- The stiff core of a small biped's foot, inside a soft sole.
- Datum: ankle axis, foot flat; distances ahead or behind, and below.
- Ankle plate: bolts flat against the keel's outer side, in the left foot on one face and in the right foot on the other. It has M4 screws at 39.6 ahead, 41.0 below; 13.8 ahead, 55.3 below; 15.7 behind, 54.8 below. Round the first and the last it has seats for 6 mm hollow dowels.
- Above: the shin's round end, radius 50 about the axis, turns over the keel.
- Sole: soft foam, 32 wide, from 109 ahead to 42 behind. The ground is 78 below. The foam must not peel off.
- Load: 34 N m at the ankle, or 312 N at the toe.
- Four a year; one part for both feet is preferred.

One part for both feet means that both faces must be alike. The keel is a flat 14 mm plate of 6061-T6 with three M4 threads right through and dowel seats on each side. It is milled from one side with its outline, then from the other.

The top edge follows a radius of 52 mm, which leaves 2 mm under the shin. The bottom lies 69 to 70 mm down, so about 8 mm of foam remains to the ground.

The two dowels stand 57 mm apart, and the toe's load acts 97 mm ahead of their middle: 312 x 97 / 57 = 531 N on each. Half of the 312 N comes on top at the front one. That makes about 680 N, or 39 MPa on the 2.9 mm of seat between the chamfers.

Ahead, the keel narrows to a bar 13 mm high. Three 5 mm holes cross the keel, and the foam grows through them and is locked. With 312 N acting 31 mm ahead of the bar's root, the bar there sees 312 x 31 / 413 mm³ = 23 MPa.

Two pockets on each face, 4 mm deep, leave a 6 mm web and save weight at the end of the leg.

The model, in CadQuery:

```python
"""Foot keel, drawn on its side: the origin lies on the ankle axis at half the keel's thickness, x points to the heel, y up and z across the foot."""

import math
import cadquery as cq

KEEL_T = 14
FOOT_HOLE_R = 57
FOOT_LEAN = 14
FOOT_HOLE_STEP = 30
KEEL_ARC_R = 52
KEEL_ANCHORS = [(-84, -62), (-66, -62), (-48, -63)]
FOOT_DOWEL = (6, 4.3, 8)
DOWEL_IN_KEEL = 3.5
FOOT_LEAD_IN = 0.3
KEEL_OUTLINE = [(-41, -32), (-71, -48), (-74, -56, 6.5), (-94, -57, 3), (-94, -70, 3), (-60, -69), (26, -69, 3), (29, -57, 3), (24, -46)]
KEEL_POCKETS = [[(-46, -42.5), (-66, -50.5), (-20, -58.5)], [(-6, -56), (-6, -61), (8, -60.5), (7, -55.5)]]
KEEL_POCKET_DEPTH, KEEL_POCKET_R, KEEL_ANCHOR_D = 4, 1.7, 5


def sin(degrees):
    return math.sin(math.radians(degrees))


def cos(degrees):
    return math.cos(math.radians(degrees))


def keel_holes():
    angles = [a - FOOT_LEAN for a in (-FOOT_HOLE_STEP, 0, FOOT_HOLE_STEP)]
    return [(FOOT_HOLE_R * sin(a), -FOOT_HOLE_R * cos(a)) for a in angles]


def keel_blank():
    points = [c[:2] for c in KEEL_OUTLINE] + [(0, 0)]
    blank = cq.Workplane("XY").polyline(points).close().extrude(KEEL_T / 2, both=True)
    for x, y, r in (c for c in KEEL_OUTLINE if len(c) > 2):
        blank = blank.edges("|Z").edges(cq.selectors.NearestToPointSelector((x, y, 0))).fillet(r)
    return blank.cut(cq.Workplane("XY").circle(KEEL_ARC_R).extrude(KEEL_T, both=True))


def make_foot_keel():
    keel = keel_blank()
    for pocket in KEEL_POCKETS:
        for z in (-KEEL_T / 2, KEEL_T / 2 - KEEL_POCKET_DEPTH):
            keel = keel.cut(
                cq.Workplane("XY", origin=(0, 0, z))
                .polyline(pocket)
                .close()
                .extrude(KEEL_POCKET_DEPTH)
                .edges("|Z")
                .fillet(KEEL_POCKET_R)
            )

    top = cq.Workplane("XY", origin=(0, 0, KEEL_T / 2))
    keel = keel.copyWorkplane(top).pushPoints(keel_holes()).hole(4)
    for way in (-1, 1):  # dowel seats on both sides, so that one keel serves either foot
        side = cq.Workplane(cq.Plane((0, 0, way * KEEL_T / 2), (1, 0, 0), (0, 0, way)))
        keel = (
            keel.copyWorkplane(side)
            .pushPoints([(x, way * y) for x, y in keel_holes()[::2]])
            .cskHole(FOOT_DOWEL[0], FOOT_DOWEL[0] + 2 * FOOT_LEAD_IN, 90, DOWEL_IN_KEEL)
        )
    return keel.copyWorkplane(top).pushPoints(KEEL_ANCHORS).hole(KEEL_ANCHOR_D)  # the foam keys into these


result = make_foot_keel()
```
